Please design the roof panel over the robot's middle bay. It keeps rain out and carries the hinges of three lids. Datum: the panel's middle, on its top face; x across, y forward.

- Two frame rails, 40 mm wide, run lengthwise below at x ±730, with M6 threads at y ±200 and ±550.
- Side doors: hinge lines at x ±820, hinges at y ±385.
- Bonnet: hinge line at y 642, hinges at x 0 and ±650.
- Each hinge has two M5 screws, 20 mm inside its line and 36 apart.
- Two antennas with M18 threads stand at x 0, y 211 and 450.
- The next roof panel starts at y −642.
- Aluminium gutters, glued inside the panel's side and front edges, catch the rain at the hinge lines. The front one is an upturned channel, 30 wide, 15 high, 2 thick and 1,700 long, with its underside 26 mm below the datum.

A hinge may pull with 260 N in any direction. The roof rises 2 degrees rearward. Two people must lift it off for service. 30 a year.

Lifting and rain both point to aluminium: one tray of 5052-H32, 2.5 mm thick, laser cut, folded and powder coated. At 1,636 × 1,280 mm it weighs about 15 kg. It stops 2 mm short of each hinge line and of the next panel.

The gutters catch what falls through at the hinges, but none lies under the rear gap, and the slope leads the next panel's rain into it. Left open, it would leak, so aluminium-faced butyl tape, 50 mm wide, covers that seam over the panel's full width; it is cut when the panel is lifted off, and renewed afterwards.

All four edges fold down 22 mm, which stiffens the sheet where the hinges pull. The front and rear lips end at x ±700, 10 mm short of the rails.

A door's hinge line lies 70 mm outside the rail's edge. 260 N × 70 mm is 18 N·m; spread over 100 mm of plain sheet, 104 mm³, that is 175 MPa against about 190, before the lip helps. That is for a push down on the rail. Pulled upward, the sheet hangs on the rail screws, 90 mm from the line; the lip shares the pull between two of them, at most 137 N × 90 mm = 12.4 N·m each, or 119 MPa.

The bonnet's middle hinge is worse: it pulls midway between rail screws 1,460 mm apart. 260 N × 1,460 mm / 4 is 95 N·m. The lip with 100 mm of sheet has 350 mm³, which gives 271 MPa, so the tray alone is too weak there. The front gutter therefore stiffens it: it is bonded to the lip with structural adhesive, along the lip's whole length, before the bonnet is hung. The lip's inner face is masked from the powder coat, so that the glue holds on metal. Together they have 2,050 mm³: 46 MPa, with 0.5 MPa in the glue, and the edge bows by 7 mm.

Eight 6.6 mm holes fix it to the rails, fourteen of 5.5 mm take the hinges, and two of 18.5 mm the antennas.

The model, in CadQuery:

```python
"""Front roof."""

import cadquery as cq

CLEAR = {5: 5.5, 6: 6.6}
ROOF_X = 820
DOOR_Y = 640
GAP = 2
PANEL_T, PANEL_R, LIP = 2.5, 4, 22  # aluminium lids and roof
ANTENNA_Y, GNSS_Y, ANTENNA_HOLE = 211, 450, 18.5  # mobile antenna, satellite antenna, and the hole for each
HINGE_HOLE_U, HINGE_HOLE_W = 20, 18
DOOR_HINGES = (-385, 385)
BONNET_HINGES = (-650, 0, 650)
RAIL_X = 730
ROOF_SCREWS_Y = (550, 200, -200, -550)

half = ROOF_X - GAP
root = PANEL_R + 2 * PANEL_T
bend = PANEL_R + PANEL_T
side_length = 2 * (DOOR_Y - LIP)
end_length = 2 * (RAIL_X - 30)  # the lips stop short of the rails


def lip(plane, edge, length):
    """The sheet's edge, folded square toward -Z."""
    return (
        cq.Workplane(plane)
        .moveTo(edge - root - 1, 0)
        .lineTo(edge - bend, 0)
        .tangentArcPoint((edge, -bend), relative=False)
        .lineTo(edge, -LIP)
        .lineTo(edge - PANEL_T, -LIP)
        .lineTo(edge - PANEL_T, -bend)
        .tangentArcPoint((edge - bend, -PANEL_T), relative=False)
        .lineTo(edge - root - 1, -PANEL_T)
        .close()
        .extrude(length / 2, both=True)
    )


side_lip = lip("XZ", half, side_length)
end_lip = lip("YZ", DOOR_Y, end_length)

door_holes = [
    (side * (ROOF_X - HINGE_HOLE_U), w + dw)
    for side in (-1, 1)
    for w in DOOR_HINGES
    for dw in (-HINGE_HOLE_W, HINGE_HOLE_W)
]
bonnet_holes = [
    (w + dw, DOOR_Y + GAP - HINGE_HOLE_U)
    for w in BONNET_HINGES
    for dw in (-HINGE_HOLE_W, HINGE_HOLE_W)
]

# The front gutter, a part of its own, is bonded inside the front lip with structural adhesive, and stiffens it for the bonnet's middle hinge.
result = (
    cq.Workplane("XY")
    .rect(2 * half, 2 * DOOR_Y)
    .extrude(-PANEL_T)
    # room for the folds, with a relief at each end
    .pushPoints([(-half, 0), (half, 0)])
    .rect(2 * root, side_length + 2 * PANEL_T)
    .cutBlind(-PANEL_T)
    .pushPoints([(0, -DOOR_Y), (0, DOOR_Y)])
    .rect(end_length + 2 * PANEL_T, 2 * root)
    .cutBlind(-PANEL_T)
    .union(side_lip)
    .union(side_lip.mirror("YZ"))
    .union(end_lip)
    .union(end_lip.mirror("XZ"))
    .pushPoints([(side * RAIL_X, y) for side in (-1, 1) for y in ROOF_SCREWS_Y])
    .circle(CLEAR[6] / 2)
    .cutBlind(-PANEL_T)
    .pushPoints(door_holes + bonnet_holes)
    .circle(CLEAR[5] / 2)
    .cutBlind(-PANEL_T)
    .pushPoints([(0, ANTENNA_Y), (0, GNSS_Y)])
    .circle(ANTENNA_HOLE / 2)
    .cutBlind(-PANEL_T)
)
```
